- A small transport wheel on a spraying helicopter must spin freely while its axle bolt is fully tight. This part is to make that possible.
- Wheel: nylon hub, 12 mm wide, 9.3 mm bore.
- Axle: M6 bolt. The flat end of a nylon bracket's boss, 15 mm across and 30 mm long with a 6.3 mm hole, lies on one side of the wheel and a 12 mm washer on the other.
- Load: 150 N per wheel with full tanks, perhaps double over a stone, at walking pace.
- Mud, rain and crop chemicals; nobody will oil it.
- 400 a year, two on each machine.

The bolt needs something solid to clamp, and the wheel needs something smooth to turn on. One plain sleeve does both.

It is 42.6 mm long: 30 mm lie in the bracket's boss and 12.6 mm stand out of it, so bracket and washer stay 0.6 mm further apart than the 12 mm hub and the wheel keeps that as end play. The outside is 9 mm, which leaves 0.3 mm in the wheel's bore; a little mud will not jam it. The 6.1 mm bore slips over the M6 bolt.

A fully tight stainless M6 bolt pulls with about 6 kN. A sleeve that ended at the bracket would bear on only π/4 × (8.4² − 6.3²) = 24 mm² of its nylon. That is 250 MPa, where nylon yields at about 50: the sleeve would sink in, the end play would go and the wheel would bind. So the sleeve runs right through the bracket, whose designer is asked to bore the 6.3 mm hole out to 9.3 mm. It is bonded in there with epoxy, flush with the far face, and a second 12 mm washer goes under the nut. The bolt then clamps only steel. The washers, with their 6.4 mm holes, press on π/4 × (8.4² − 6.4²) = 23 mm² of the sleeve's ends with about 260 MPa, and cold-drawn 303 bar yields at about 400. Washers, sleeve and nut take 1.6 + 42.6 + 1.6 + 7 = 52.8 mm of the bolt's 55.

Double load on the projected area is 300 / (9 × 12) = 2.8 MPa, which nylon bears easily for a moment. Heat sets the limit for steady rolling. At a walking pace of 1.4 m/s the 88 mm wheel rubs on the sleeve at 1.4 × 9 / 88 = 0.14 m/s; with 150 N, or 1.4 MPa, that makes 0.2 MPa m/s, about twice the usual 0.1 for dry nylon. So wheel the machine only a short way with full tanks; empty ones halve the load and allow longer ways. Stainless 303 turns cleanly and will not rust into the wheel. The outer edges have 0.3 mm chamfers, so the sleeve enters the hub without scraping it.

The model, in FreeCAD:

```python
"""Wheel bush."""

import FreeCAD as App
import Part
from FreeCAD import Vector

WHEEL_W = 12
AXLE_BOSS_L = 30  # of the wheel bracket


def revolved(profile):
    """Revolves (radius, z) points about the z axis."""
    points = [Vector(r, 0, z) for r, z in profile]
    face = Part.Face(Part.makePolygon(points + points[:1]))
    return face.revolve(Vector(0, 0, 0), Vector(0, 0, 1), 360)


def bush(bore, d, length, edge=0.3):
    return revolved([(bore / 2, 0), (d / 2 - edge, 0), (d / 2, edge), (d / 2, length - edge), (d / 2 - edge, length), (bore / 2, length)])


def make_wheel_bush():
    """Runs right through the bracket's boss, so that the axle bolt clamps only steel"""
    return bush(6.1, 9, AXLE_BOSS_L + WHEEL_W + 0.6)


result = make_wheel_bush()
Part.show(result)
```
